- Closes a 5.8 kg drop-in drone battery, carries its handle and houses its latch.
- Datum: centre of the joint with the case; y fore and aft, front at −y, z up, mm.
- Case rim: 70 × 254, corners bevelled by 5, wall 2.2; the inner half of the wall is cut down by 2.95.
- Cells below rise to z 2.5.
- Handle: feet on the lid at z 22, M4 threads at y ±65; its bar's underside is at z 38. A gloved hand needs 30 below the bar, over a length of 90.
- Latch bolt: 16 wide, 9 high, 30 long, underside at z 8. Its nose stands 5 beyond the case's front and slides back 5.5. The spring behind it needs a seat at y −94.
- Thumb button: 4 mm shoulder, 19 behind the nose.
- Lift: 170 N with a jerk. Flame-rated housing, rain, −20 to 55 °C.
- 200 a year.

Between the bar at z 38 and a flat lid at z 22 only 16 mm is left for fingers. A well across the lid, 16 mm deep and about 92 mm long near its floor, makes that 32 mm. The wall under the well ends at z 3.8, still clear of the cells.

I mould the lid in flame-rated PC-ABS with 2.2 mm walls and 1° of draft. A lip 2.8 mm deep fits the cut-down rim and is bonded there, so the handle's pull reaches the case along the whole edge. Each handle screw takes half of 170 N, with a thin rib across the lid on either side of it. The two 4.5 mm screw holes open into the battery above the cells, and the handle's bare feet and the screw heads alone would not keep the rain out. So I bed each foot in a silicone sealant that is safe on polycarbonate, all round its hole, before its screw is tightened. The foot is 8 mm wide, which leaves 1.75 mm to seal on either side of the hole, and its thread is blind, so no water comes down the screw. The lid's lip must stay free of silicone, which would spoil its bond.

The latch runs in a tunnel at the front, moulded by a core that pulls forward. A pip at its end centres the spring. Above it a shallow thumb rest has a slot for the button, and the slot's ends limit the bolt's travel.

The top slopes down at both sides, from 46 mm wide to the full width.

CAD program (CadQuery, mm):

```python
"""Battery lid."""

import math
import cadquery as cq

M4_HOLE = 4.5
PRINT_GAP = 0.3
BOND_GAP = 0.05
RIB_ROOT = 0.6  # radius at the ribs, bosses and laps of all mouldings
DRAFT = 1
LAP_H = 2.8
PACK = (70, 254)
PACK_WALL = 2.2
PACK_BEVEL = 5
PACK_DRAFT = 0.6
PACK_CORNER = PACK_WALL / 2  # inside case and lid
RIB = 1.6
LID_H, LID_EDGE, LID_TOP_W = 22, 14, 46
FINGER_WELL = (92, 104, 16)  # across the lid, it makes the grip 32 high: long at its floor and at the top, deep
HANDLE_SCREW_Y = 65
LATCH = (16, 30, 9)
LATCH_Z, LATCH_REACH, LATCH_TRAVEL = 8, 5, 5.5
LATCH_BUTTON = (4, 6, 3, 7, 2.3, 1.5, 7, 3, 2)  # shoulder screw 4 x 6
LATCH_SCREW_Y = 19  # from the bolt's nose
LATCH_SPRING = (0.5, 4.5, 11, 20, 16)  # wire, outside, coils, free, fitted
LATCH_SPRING_HOLE = (5, 8)


def both_sides(half):
    """The corners of a symmetric outline, from those on its +x side."""
    return [*half, *((-x, y) for x, y in reversed(half))]


def bevelled(width, height, bevel):
    a, b = width / 2, height / 2
    return both_sides([(a - bevel, -b), (a, bevel - b), (a, b - bevel), (a - bevel, b)])


def sharp_edges(part):
    """The edges above the lid's rim at which two faces of a solid meet in an outside corner."""
    solid = part.solids().val()
    edges = []
    for edge in solid.Edges():
        middle = edge.positionAt(0.5)
        if middle.z < 1:
            continue
        normals = [face.normalAt(middle) for face in edge.ancestors(solid, "Face").Faces()]
        if len(normals) != 2 or math.degrees(normals[0].getAngle(normals[1])) <= 15:
            continue
        if not solid.isInside(middle + (normals[0] - normals[1]).normalized() * 0.05):
            edges.append(edge)
    return edges


def drafted_block(width, length, height):
    """A block that stands on the XY plane and widens upward."""
    spread = 2 * height * math.tan(math.radians(DRAFT))
    return (
        cq.Workplane("XY")
        .rect(width, length)
        .workplane(offset=height)
        .rect(width + spread, length + spread)
        .loft(ruled=True)
    )


LATCH_NOSE_Y = -PACK[1] / 2 - LATCH_REACH
LATCH_SPRING_Y = LATCH_NOSE_Y + LATCH[1] - LATCH_SPRING_HOLE[1]
LATCH_SEAT_Y = LATCH_SPRING_Y + LATCH_SPRING[4]


def pack_plan(inset):
    corners = bevelled(PACK[0] - 2 * inset, PACK[1] - 2 * inset, PACK_BEVEL - inset * (2 - math.sqrt(2)))
    return cq.Workplane("XY").polyline(corners).close()


def lid_body(wall=0):
    floor, top, deep = FINGER_WELL
    well = (
        cq.Workplane("YZ")
        .polyline(both_sides([(floor / 2, LID_H - deep), (top - floor / 2, LID_H + deep)]))
        .close()
    )
    if wall:
        well = well.offset2D(wall, "intersection")
    well = well.extrude(PACK[0], both=True).faces("<Z").edges("|X").fillet(6 + wall)

    # the sloping sides, as a roof whose ridge lies above the lid
    slope = (LID_H - LID_EDGE) / (PACK[0] / 2 - LID_TOP_W / 2)
    ridge = LID_EDGE + slope * PACK[0] / 2 - wall * math.hypot(1, slope)
    eaves = (ridge + LID_H) / slope
    roof = (
        cq.Workplane("XZ")
        .polyline([(-eaves, -LID_H), (eaves, -LID_H), (0, ridge)])
        .close()
        .extrude(PACK[1], both=True)
    )
    return pack_plan(wall).extrude(LID_H - wall, taper=DRAFT).intersect(roof).cut(well)


def latch_tunnel(length):
    """The bolt's guide, from the spring's seat forward, with a pip that centres the spring."""
    width, height = LATCH[0] + PRINT_GAP, LATCH[2] + PRINT_GAP
    spread = length * math.tan(math.radians(PACK_DRAFT))
    seat = cq.Sketch().rect(width, height).vertices().fillet(PRINT_GAP)
    mouth = cq.Sketch().rect(width + 2 * spread, height + 2 * spread).vertices().fillet(PRINT_GAP + spread)
    origin = (0, LATCH_SEAT_Y, LATCH_Z + LATCH[2] / 2)
    pip = cq.Workplane("XZ", origin=origin).circle(LATCH_SPRING[1] / 2 - LATCH_SPRING[0] - 0.2).extrude(2.5)
    return (
        cq.Workplane("XZ", origin=origin)
        .placeSketch(seat, mouth.moved(cq.Location((0, 0, length))))
        .loft(ruled=True)
        .cut(pip)
    )


def thumb_rest():
    """A recess over the tunnel, with the slot for the button."""
    front = PACK_WALL + 1 - PACK[1] / 2
    slot = (
        cq.Workplane("XY", origin=(0, LATCH_NOSE_Y + LATCH_SCREW_Y + LATCH_TRAVEL / 2, LID_H))
        .rect(LATCH_BUTTON[0] + 2 * PRINT_GAP, LATCH_TRAVEL + LATCH_BUTTON[0])
        .extrude(LATCH_Z + LATCH[2] - LID_H)
        .edges("|Z")
        .fillet(1.9)
    )
    return (
        cq.Workplane("XY", origin=(0, (front + LATCH_SEAT_Y) / 2, LID_H))
        .rect(LATCH[0] + 1, LATCH_SEAT_Y - front)
        .extrude(-PACK_WALL)
        .edges("|Z")
        .fillet(1.5 * PACK_CORNER)
        .faces("<Z")
        .edges()
        .fillet(PACK_CORNER)
        .union(slot)
    )


front, back = PACK_WALL / 2 - PACK[1] / 2, LATCH_SEAT_Y + PACK_WALL
inside = drafted_block(LATCH[0] + 2 * PACK_WALL + 1, back - front, LID_H).translate(
    (0, (front + back) / 2, LATCH_Z - PACK_WALL - PRINT_GAP)
)
for side in (-1, 1):  # ribs beside the handle's screws
    for y in (-7, 7):
        rib = drafted_block(PACK[0], RIB - 0.3, 10)
        inside = inside.union(rib.translate((0, side * HANDLE_SCREW_Y + y, LID_H - 10)))
inside = inside.intersect(lid_body(PACK_WALL / 2))

room = lid_body(PACK_WALL)
room = room.newObject(sharp_edges(room)).fillet(PACK_CORNER)
room = room.faces("<Z").extrude(-LAP_H).cut(inside)
room = room.newObject(sharp_edges(room)).fillet(RIB_ROOT)

lap = pack_plan(PACK_WALL / 2 + BOND_GAP).extrude(-LAP_H).edges("|Z").fillet(PACK_CORNER)
lap_box = cq.selectors.BoxSelector(
    (0.5 - PACK[0] / 2, 0.5 - PACK[1] / 2, -LAP_H - 0.1),
    (PACK[0] / 2 - 0.5, PACK[1] / 2 - 0.5, 0.1),
    boundingbox=True,
)
screw_holes = (
    cq.Workplane("XY")
    .pushPoints([(0, -HANDLE_SCREW_Y), (0, HANDLE_SCREW_Y)])
    .circle(M4_HOLE / 2)
    .extrude(2 * LID_H, both=True)
)
lid = (
    lid_body()
    .union(lap)
    .edges(lap_box)
    .edges("not |Z")  # the root and the tip of the lap
    .fillet(RIB_ROOT)
    .cut(room)
    .cut(latch_tunnel(PACK[1] / 4))
    .cut(thumb_rest())
    .cut(screw_holes)  # sealed by the silicone under the handle's feet
)

result = lid
```
